A mobile robot charges itself by driving against a dock. Two of these contacts, 48 mm apart, carry the current through an insulating block at its tail.
- Current: 20 A for about an hour at a time, at least once every working day.
- The block is 14 mm thick there, with a 6.2 mm hole for each. Its front face is 26 mm high.
- Behind the block come an M6 nut (5.2 mm), a cable lug (1 mm) and a second M6 nut (5.2 mm).
- The dock's sprung contacts press and wipe on the front, and may arrive a few millimetres off.
- Dry indoor air. 600 a year.

I turn the whole stud from brass C360, which cuts freely, conducts well and doesn't rust where the dock wipes it. One piece also avoids a joint in the current path.

The head is 22 mm across, which gives the dock room to miss and still fits the 26 mm face. The two heads stay 26 mm apart. It is 4 mm thick, and its front edge is chamfered 1 mm so that a sprung contact rides up instead of catching.

The M6 stem is 26 mm long. Block, two nuts and lug add up to 25.4 mm, so the last nut is fully engaged. The first nut clamps the stud and the second the lug, so the cable can come off without loosening the contact. The thread's section of about 20 mm² carries 20 A at 1 A/mm², which hardly warms it.

The model, in CadQuery:

```python
"""Charging contact."""

import cadquery as cq

# (diameter, z)
CONTACT_PROFILE = [(0, -26), (5, -26), (6, -25.5), (6, 0), (22, 0), (22, 3), (20, 4), (0, 4)]

result = (
    cq.Workplane("XZ")
    .polyline([(d / 2, z) for d, z in CONTACT_PROFILE])
    .close()
    .revolve(360, (0, 0, 0), (0, 1, 0))
)
```
